Job: carry a drone's motor on top of its arm. Datum is the motor's vertical axis where it crosses the arm's axis.

The arm is a 16 mm carbon tube with a 14 mm bore, ending 6 mm outboard. It has vertical holes through both walls: 5 mm at the datum and 6.5 mm at 9.5 mm inboard. A lower clamp half closes from below. Its four M3 screws stand 11.5 mm inboard and 7.5 mm outboard, 12 mm to each side, and their tips reach 6.5 mm above the arm's axis.

The motor's M3 threads lie 9.5 mm from the datum along the arm and 12.5 mm across it. Its M3 x 8 screws have 5.7 mm heads, come from below, take 0.5 N m and must enter the motor by 3 mm. A shaft clip, 8 mm across, stands 1.5 mm out of the base. Motor wires, a 10 mm bundle, enter the tube from its outer end.

Thrust is 22.6 N upward, torque 0.5 N m, and heat up to 60 °C. Make 480 a year.

The motor screws settle the height. An 8 mm screw that enters 3 mm needs 5 mm of grip, so the motor face lies 13 mm above the arm's axis: 8 mm of tube radius and 5 mm over it. The inner screw's head then sits in the tube's 6.5 mm hole.

At 0.5 N m each screw pulls about 830 N, too much for ABS to hold for years. The holes are stepped, 6.2 to 4.5 mm, for headed steel bushes that take this force. The wide pair of holes leaves 1.4 mm of wall in a 34 mm width.

The clamp screws get 4 mm holes for brass inserts, since threads in printed plastic wear. An 8 mm insert gives them 5.7 mm of thread.

A 4.8 mm peg in the tube's hole sets the motor upright. A 9 x 2 mm recess clears the clip. The outer end is open, with a 13.2 mm lip that keeps wires off the tube's edge. It is printed solid, motor face on the bed, which gives a flat seat.

The part in CadQuery (millimetres):

```python
"""Motor seat. The upper half, with the motor face at the bottom. It alone carries the motor, on four bushes."""

import cadquery as cq

TUBE_D = 16
CLAMP_GAP = 1.6
RELIEF_DEPTH = 0.3  # the peg's root is sunk twice this deep into the seat's crown
PEG_D, PEG_TIP, PEG_CHAMFER = 4.8, 6, 0.4  # a peg in each half clocks the tube and keeps it in; its tip is so far from the tube's axis
LEAD_WAY_D, LIP = 13.2, 4  # a lip keeps the buyer's motor leads off the tube's cut end
LEAD_IN = 0.5
BED_CHAMFER = 0.4
BLOCK_LENGTH, BLOCK_WIDTH, BLOCK_HEIGHT, BLOCK_ROUND = 34, 34, 26, 8
BLOCK_SCREW_ROWS, BLOCK_SCREW_SPAN = (11.5, -7.5), 24  # inward of the motor's axis, and across the tube
INSERT_D = 4
INSERT_HOLE_DEPTH = 9.4
MOTOR_CROSS = (19, 25)  # standard M3 cross of 41 mm outrunners: along and across the arm
BUSH_D = 4.5
BUSH_LENGTH = 5
BUSH_HEAD = 1.4
ACCESS_D = 6.2  # lets a bush or a motor screw through from below
SHAFT_RELIEF_D, SHAFT_RELIEF_DEPTH = 9, 2
BUSH_SEAT = BLOCK_HEIGHT / 2 - BUSH_LENGTH + BUSH_HEAD  # from the arm's axis to the face under a bush's head
BLOCK_SCREWS = [(x, side * BLOCK_SCREW_SPAN / 2) for x in BLOCK_SCREW_ROWS for side in (-1, 1)]
MOTOR_HOLES = [*((side * MOTOR_CROSS[0] / 2, 0) for side in (-1, 1)), *((0, side * MOTOR_CROSS[1] / 2) for side in (-1, 1))]


def seat_peg():
    """It stands on the crown of a seat that lies under the tube's axis."""
    return (
        cq.Workplane("XY", origin=(0, 0, -PEG_TIP))
        .circle(PEG_D / 2)
        .extrude(PEG_TIP - TUBE_D / 2 - 2 * RELIEF_DEPTH)
        .faces(">Z").edges().chamfer(PEG_CHAMFER)
    )


def half_clamp(length, width, height, corner, peg_at):
    """Half a clamp for an arm's end, under the tube's axis X. The tube comes from +x and ends short of the lip.
    The seat is fully round, so that the tube's cut and drilled end can't be squeezed oval."""
    mouth, r = length / 2, TUBE_D / 2
    bore = (
        cq.Workplane("XY")
        .polyline([(-mouth, 0), (mouth, 0), (mouth, r + LEAD_IN), (mouth - LEAD_IN, r), (LIP - mouth, r), (LIP - mouth, LEAD_WAY_D / 2),
                   (LEAD_IN - mouth, LEAD_WAY_D / 2), (-mouth, LEAD_WAY_D / 2 + LEAD_IN)])
        .close()
        .revolve(360, (0, 0, 0), (1, 0, 0))
    )
    return (
        cq.Workplane("XY", origin=(0, 0, -height))
        .box(length, width, height - CLAMP_GAP / 2, centered=(True, True, False))
        .edges("|Z").fillet(corner)
        .faces("<Z").edges().chamfer(BED_CHAMFER)
        .cut(bore)
        .union(seat_peg().translate((peg_at, 0, 0)))
    )


def block_half():
    """Half a motor block, with its peg on the motor's axis."""
    return half_clamp(BLOCK_LENGTH, BLOCK_WIDTH, BLOCK_HEIGHT / 2, BLOCK_ROUND, 0)


result = (
    block_half()
    .copyWorkplane(cq.Workplane("XY"))
    .pushPoints(MOTOR_HOLES)
    .cboreHole(BUSH_D, ACCESS_D, BUSH_SEAT)
    .copyWorkplane(cq.Workplane("XY", origin=(0, 0, -CLAMP_GAP / 2)))
    .pushPoints(BLOCK_SCREWS)
    .cskHole(INSERT_D, INSERT_D + 2 * BED_CHAMFER, 90, INSERT_HOLE_DEPTH)
    .copyWorkplane(cq.Workplane("XY", origin=(0, 0, -BLOCK_HEIGHT / 2)))
    .circle(SHAFT_RELIEF_D / 2)
    .cutBlind(SHAFT_RELIEF_DEPTH)
)
```
